Please design the upright that carries the inlet side of a fuel hose reel. Measure x from its centreline, z up from the mounting surface.

- The spool's axis is at z = 268. A 38 mm round pipe fitting passes through there and must not touch.
- A guide arm lies flat against the inner face, covering about 75 mm round the axis. Four M5 screws hold it, 40 mm from the axis, at 0, 90, 180 and 270°.
- Two tie bars butt on the inner face at x = ±68, z = 20, with M10 studs passing through.
- Two M10 floor bolts with 20 mm washers sit at x = ±88, 16 mm inboard of the outer face.

Someone tugging the hose puts 100 N on it sideways, square to its face, at up to z = 492. It stands outdoors. The shop has presses up to 400 mm and no welding. We need 4,000 a year.

The sideways tug decides the section. At the waist, z = 116, the plate is 134 mm wide; in plain 3 mm sheet the stress would be 100 x 376 / (134 x 9 / 6) = 187 MPa. The bead's two legs cross this section. They raise its second moment of area from 302 to about 510 mm⁴, but their crests lie 3.2 mm from the neutral axis, so the stress there is 100 x 376 x 3.2 / 510 = 236 MPa. S355 carries that with a factor of 1.5.

It is one pressing, blanked, formed, pierced and powder coated, about 335 mm tall, so it fits the press and needs no weld. The foot is folded inward from the same sheet. It is 28 mm deep: the bend ends 6 mm from the outer face, which leaves just the 10 mm that the washer needs. The floor slots are 12 x 16 mm, giving some sideways freedom for drilled floors.

A U-shaped bead, 2 mm high, stiffens the plate. It stands outward, so the arm still lies flat inside. The base spreads to 228 mm to take the floor bolts, and the top is a 67 mm radius round the arm's screws. The inlet hole is 42 mm, 2 mm clear all round.

The model, in CadQuery:

```python
"""Near pedestal, on the inlet side. The brief's z, up from the mounting surface, is y in the model; the model's z counts outward from the plate's outer face.
With far = True the program draws the reel's other pedestal, which holds the spool's shaft."""

from math import cos, radians, sin, tan
import cadquery as cq

M5_HOLE = 5.5
M10_HOLE = 11
AXIS_Z = 268
PED_T, PED_R, PED_BASE, PED_WAIST_Z, PED_TOE_Z = 3, 67, 114, 116, 6
FOOT_W, FOOT_BEND, FOOT_CORNER = 28, 3, 5
SLOT_X, SLOT_IN, SLOT_L, SLOT_W = 88, 16, 16, 12  # M10 floor bolts
BEAD_X, BEAD_Z0, BEAD_Z1, BEAD_W, BEAD_H, BEAD_SLOPE = 44, 45, 226, 14, 2, 35
INLET_HOLE, ARM_BOLT_R = 42, 40
TIE_X = 68
TIE_Z = 20
PRESS_R = 1.5
END_THREAD = 20
END_FLATS = 16


def polar(r, angle):
    return r * cos(radians(angle)), r * sin(radians(angle))


def pedestal_form(depth):
    """All that lies more than depth behind the pedestal's outer face: plate, foot and U-shaped bead."""
    half = BEAD_W / 2 - depth * tan(radians(BEAD_SLOPE / 2))
    bend = BEAD_W / 2 + 1
    x_out, x_in, x_bend = BEAD_X + half, BEAD_X - half, BEAD_X - bend
    y_out, y_in, y_bend = BEAD_Z0 - half, BEAD_Z0 + half, BEAD_Z0 + bend
    bead = (
        cq.Workplane("XY", origin=(0, 0, -depth))
        .moveTo(-x_out, BEAD_Z1)
        .lineTo(-x_out, y_bend)
        .tangentArcPoint((-x_bend, y_out), relative=False)
        .lineTo(x_bend, y_out)
        .tangentArcPoint((x_out, y_bend), relative=False)
        .lineTo(x_out, BEAD_Z1)
        .threePointArc((BEAD_X, BEAD_Z1 + half), (x_in, BEAD_Z1))
        .lineTo(x_in, y_bend)
        .tangentArcPoint((x_bend, y_in), relative=False)
        .lineTo(-x_bend, y_in)
        .tangentArcPoint((-x_in, y_bend), relative=False)
        .lineTo(-x_in, BEAD_Z1)
        .threePointArc((-BEAD_X, BEAD_Z1 + half), (-x_out, BEAD_Z1))
        .close()
        .extrude(BEAD_H, taper=90 - BEAD_SLOPE)
    )
    bead_foot = cq.selectors.BoxSelector(
        (-BEAD_X - BEAD_W, BEAD_Z0 - BEAD_W, -depth - 0.1),
        (BEAD_X + BEAD_W, BEAD_Z1 + BEAD_W, -depth + 0.1),
        boundingbox=True,
    )
    return (
        cq.Workplane("XY", origin=(0, depth, -FOOT_W - 20))
        .box(2 * PED_BASE + 40, AXIS_Z + PED_R + 20, FOOT_W + 20 - depth, centered=(True, False, False))
        .edges("|X").edges(">Z").edges("<Y")
        .fillet(FOOT_BEND + PED_T - depth)
        .union(bead)
        .edges(">Z")
        .fillet(PRESS_R + PED_T - depth)
        .edges(bead_foot)
        .fillet(PRESS_R + depth)
    )


def pedestal_outline():
    side = [(PED_BASE, 0), (PED_BASE, PED_TOE_Z), (PED_R, PED_WAIST_Z), (PED_R, AXIS_Z)]
    head = cq.Workplane("XY").center(0, AXIS_Z).circle(PED_R).extrude(2 * FOOT_W, both=True)
    return (
        cq.Workplane("XY")
        .polyline(side + [(-x, y) for x, y in reversed(side)])
        .close()
        .extrude(2 * FOOT_W, both=True)
        .union(head)
    )


def pedestal_holes(far):
    """(x, z, diameter) of the round holes in a pedestal's plate."""
    holes = [(x, TIE_Z, M10_HOLE) for x in (-TIE_X, TIE_X)]
    holes += [(x, AXIS_Z + y, M5_HOLE) for x, y in (polar(ARM_BOLT_R, a) for a in range(0, 360, 90))]
    return holes + ([] if far else [(0, AXIS_Z, INLET_HOLE)])


def shaft_hole():
    """The far pedestal's hole, which holds the shaft by its flats."""
    flats = cq.Workplane("XY", origin=(0, AXIS_Z, 0)).box(2 * END_THREAD, END_FLATS + 0.4, 2 * PED_T)
    return (
        cq.Workplane("XY", origin=(0, AXIS_Z, 0))
        .circle(END_THREAD / 2 + 0.2)
        .extrude(PED_T, both=True)
        .intersect(flats)
    )


far = False

foot_outline = (
    cq.Workplane("XY")
    .box(2 * PED_BASE, 2 * AXIS_Z, 2 * FOOT_W, centered=(True, False, True))
    .edges("|Y")
    .fillet(FOOT_CORNER)
)
slots = (
    cq.Workplane("XZ")
    .pushPoints([(-SLOT_X, -SLOT_IN), (SLOT_X, -SLOT_IN)])
    .slot2D(SLOT_L, SLOT_W)
    .extrude(-PED_T)
)

part = (
    pedestal_form(0)
    .cut(pedestal_form(PED_T))
    .intersect(pedestal_outline())
    .intersect(foot_outline)
    .cut(slots)
)
for x, z, d in pedestal_holes(far):
    part = part.cut(cq.Workplane("XY").center(x, z).circle(d / 2).extrude(-PED_T))
if far:
    part = part.cut(shaft_hole())

result = part
```
